This sprocket drives a feeder's chain from a hub on a motor's shaft. Lengths run forward from the hub's front face.
- DIN 8187 chain 04: pitch 6, roller 4, pins about 7.4 long, plates about 5 high; one turn feeds 54
- Chain line between 2 and 12
- Hub 22.5 across, with an 11 mm bore 8 deep, then the shaft's tip, which the sprocket must not touch; keyway 5 wide, 9.3 from the axis
- M4 screw through the middle, under an 8 mm washer, pulling about 3,750 N
- 3.8 N m peak; chain pull 245 N, 433 N at peak torque
- Teeth must resist wear
- 50,000 a year

Teeth, spigot and lug are awkward to cut but easy to press, so the part is sintered steel. Its neck and tooth bevels are turned, and the teeth induction hardened.

Feeding 54 mm a turn takes nine teeth. They are 2.5 mm thick and 19 mm across, and their tips are bevelled to 1.1 mm to enter the chain.

A collar, 22.5 mm across and 2.5 mm thick, spreads the clamping load over the hub's face. Between it and the teeth is a neck 3 mm long and 10.5 mm across, which leaves the chain's pins and plates about 0.5 mm of room. At 433 N the neck bends at only 17 MPa. A 1 mm boss in front carries the washer.

The spigot is 10.9 mm across and 7 mm long, so it centres in the hub and stops 1 mm before the shaft. Its lug, 4.9 mm wide, backs up the friction of the collar.

The part in CadQuery (millimetres):

```python
"""Sprocket. z = 0 is the face that bears on the hub; forward is -Z, and the spigot points to +Z."""

from math import cos, radians, sin
import cadquery as cq

ROOT_R = 0.5
LEAD_IN = 0.5
SHAFT_OUT = 30
SHAFT_D = 14
KEY_W = 5
KEY_HUB_DEPTH = 2.3
M4_CLEAR = 4.5
HUB_D = 22.5
HUB_Z = -38
HUB_WEB, HUB_WEB_BORE = -HUB_Z - SHAFT_OUT, 11  # the web bears on the shaft's tip
SPROCKET_TEETH, CHAIN_PITCH, ROLLER_D, SPROCKET_D, SPROCKET_T = 9, 6, 4, 19, 2.5
SPROCKET_COLLAR_T, SPROCKET_CHAMFER, SPROCKET_NECK_D, SPROCKET_NECK_L = 2.5, 1, 10.5, 3  # the neck clears the chain's plates and pins
SPROCKET_BOSS_D, SPROCKET_BOSS_H = 8, 1
SPROCKET_PLAY, SPROCKET_LAND = 0.1, 0.2
TOOTH_BEVEL_H, TOOTH_BEVEL = 1.5, 0.7  # the tips are narrowed to enter the chain
SPROCKET_SPIGOT_L = HUB_WEB - 1  # it stops short of the shaft, so that the end screw clamps collar and hub
SPROCKET_L = SPROCKET_COLLAR_T + SPROCKET_NECK_L + SPROCKET_T + SPROCKET_BOSS_H

rear = -SPROCKET_COLLAR_T - SPROCKET_NECK_L
tip, front = SPROCKET_D / 2, rear - SPROCKET_T


def half_section(points):
    """A closed outline of (radius, z) points, to be revolved about Z."""
    return cq.Workplane("XZ").polyline(points).close()


def sprocket_teeth():
    seat_r, flank_r = 0.505 * ROLLER_D, 0.12 * ROLLER_D * (SPROCKET_TEETH + 2)

    def seat(angle):
        return seat_r * cos(radians(angle)), seat_r * sin(radians(angle))

    def flank(angle, side=1):
        x = (seat_r + flank_r) * cos(radians(120)) + flank_r * cos(radians(angle))
        y = (seat_r + flank_r) * sin(radians(120)) + flank_r * sin(radians(angle))
        return x, side * y

    gap = (
        cq.Workplane("XY", origin=(0, 0, front))
        .moveTo(ROLLER_D, 0)
        .lineTo(*flank(-34))
        .threePointArc(flank(-47), seat(120))
        .threePointArc(seat(180), seat(240))
        .threePointArc(flank(-47, -1), flank(-34, -1))
        .close()
        .extrude(SPROCKET_T)
        .val()
    )
    gaps = (
        cq.Workplane("XY")
        .polarArray(CHAIN_PITCH / 2 / sin(radians(180 / SPROCKET_TEETH)), 180 / SPROCKET_TEETH, 360, SPROCKET_TEETH)
        .eachpoint(lambda loc: gap.moved(loc))
    )
    teeth = cq.Workplane("XY", origin=(0, 0, front)).circle(SPROCKET_D / 2).extrude(SPROCKET_T).cut(gaps)
    for face, inward in ((front, 1), (rear, -1)):
        bevel = half_section([
            (tip - TOOTH_BEVEL_H, face),
            (tip + TOOTH_BEVEL_H / 2, face),
            (tip + TOOTH_BEVEL_H / 2, face + 1.5 * inward * TOOTH_BEVEL),
        ])
        teeth = teeth.cut(bevel.revolve(360, (0, 0, 0), (0, 1, 0)))
    return teeth


def sprocket_spigot():
    """It fits the bore of the hub's web, and its lug, which backs up the clamped collar, the hub's keyway."""
    length = SPROCKET_SPIGOT_L - LEAD_IN
    lug = (
        cq.Workplane("XY")
        .box(SHAFT_D / 2 + KEY_HUB_DEPTH - 2 * SPROCKET_PLAY, KEY_W - SPROCKET_PLAY, length, centered=(False, True, False))
        .faces(">X")
        .edges("|Z")
        .fillet(2 * ROOT_R)
    )
    spigot = cq.Workplane("XY").circle((HUB_WEB_BORE - SPROCKET_PLAY) / 2).extrude(length).union(lug)
    # The spigot's lead-in, which stands on a land for the punch.
    return (
        spigot.faces(">Z")
        .wires()
        .toPending()
        .offset2D(-SPROCKET_LAND, "intersection")
        .extrude(LEAD_IN, taper=30)
    )


collar = (
    cq.Workplane("XY")
    .circle(HUB_D / 2)
    .extrude(-SPROCKET_COLLAR_T)
    .faces("<Z")
    .edges()
    .chamfer(SPROCKET_CHAMFER)
)
neck = cq.Workplane("XY").circle(SPROCKET_NECK_D / 2).extrude(rear)
boss = cq.Workplane("XY").circle(SPROCKET_BOSS_D / 2).extrude(-SPROCKET_L)

result = (
    sprocket_teeth()
    .union(neck)
    .union(collar)
    .union(sprocket_spigot())
    .union(boss)
    .faces("<Z")
    .workplane(origin=(0, 0, 0))
    .hole(M4_CLEAR)
)
```
